- One of two side plates, 116 mm apart, that hold a filament spool and an extruder's front plate on a robot's tool plate.
- Datum: the tool plate's rear face and the centre of the robot's tool flange; u forward, z up, mm.
- Tool plate, 12 thick: M5 threads in its edge at u 6, z −60, −120 and −180.
- Front plate, 10 thick, u 96 to 106: M5 threads in its edge at u 101, z −120 and −180.
- Spool axle: 22 across, M12 thread in its end, at u 121, z 192.
- Spool 172 across, 0.9 kg; allow 5 g in an emergency stop, also sideways.
- The fixed half of a slip ring lies 1 mm behind the tool plate's rear face and reaches 140 from the flange's axis. The cheeks turn past it, so they may not stand out behind u 0.
- 600 a year.

All the threads lie in one plane, so a flat plate does the job. It is laser-cut from 6 mm 5052 sheet. Having no bends or countersinks, the same piece serves left and right.

The lower part is a rectangle over both rows of screws, its front edge flush with the front plate. From there a neck about 92 wide leans forward to the axle.

Sideways shake is the worst case, because it bends the sheet across its thickness. The two cheeks share about 50 N from spool and axle, and above its top screw each weighs 0.45 kg, which adds 22 N at 139 mm. So each takes (25 N × 252 mm + 22 N × 139 mm) / (92 × 6² / 6) = 17 MPa. As a free cantilever it would give about 1.6 mm, and the axle, screwed to both cheeks, reduces that.

The inner corners of the neck have a 20 radius. The screw holes are drilled in a jig, so that they meet the threads. Edges are broken before powder coating, as hands change spools here.

The model, in CadQuery:

```python
"""Spool cheek, drawn flat: x = -175 - u, y is the brief's z, and the sheet's thickness runs along z."""

import cadquery as cq

FLANGE_REACH = 175
CLEAR = {3: 3.4, 4: 4.5, 5: 5.5, 6: 6.6, 8: 9, 10: 11, 12: 13.5, 16: 17.5, 20: 22, 24: 25}  # ISO 273

TOOL_T = 12
TOOL_X = -FLANGE_REACH - TOOL_T
SPOOL_CHEEK_T = 6
SPOOL_CHEEK = [(-281, -197), (-FLANGE_REACH, -197), (-FLANGE_REACH, -30), (-237, 142), (-237, 222), (-334, 222), (-334, 142), (-281, -18)]
CHEEK_SCREWS = [(TOOL_X + TOOL_T / 2, z) for z in (-60, -120, -180)]
SPOOL_AT = (-296, 192)
HANGER_T = 10
HANGER_X = -281
HANGER_SCREWS = [(HANGER_X + HANGER_T / 2, z) for z in (-120, -180)]

cheek = (
    cq.Workplane("XY")
    .polyline(SPOOL_CHEEK)
    .close()
    .extrude(SPOOL_CHEEK_T)
    .edges("|Z")
    .edges("not (<Y or >Y)")
    .fillet(20)
    .edges("|Z")
    .edges("<Y or >Y")
    .fillet(3)
)

cheek = (
    cheek.faces(">Z")
    .workplane(origin=(0, 0, 0))
    .pushPoints(CHEEK_SCREWS + HANGER_SCREWS)
    .hole(CLEAR[5])
    .faces(">Z")
    .workplane(origin=(0, 0, 0))
    .pushPoints([SPOOL_AT])
    .hole(CLEAR[12])
)

result = cheek
```
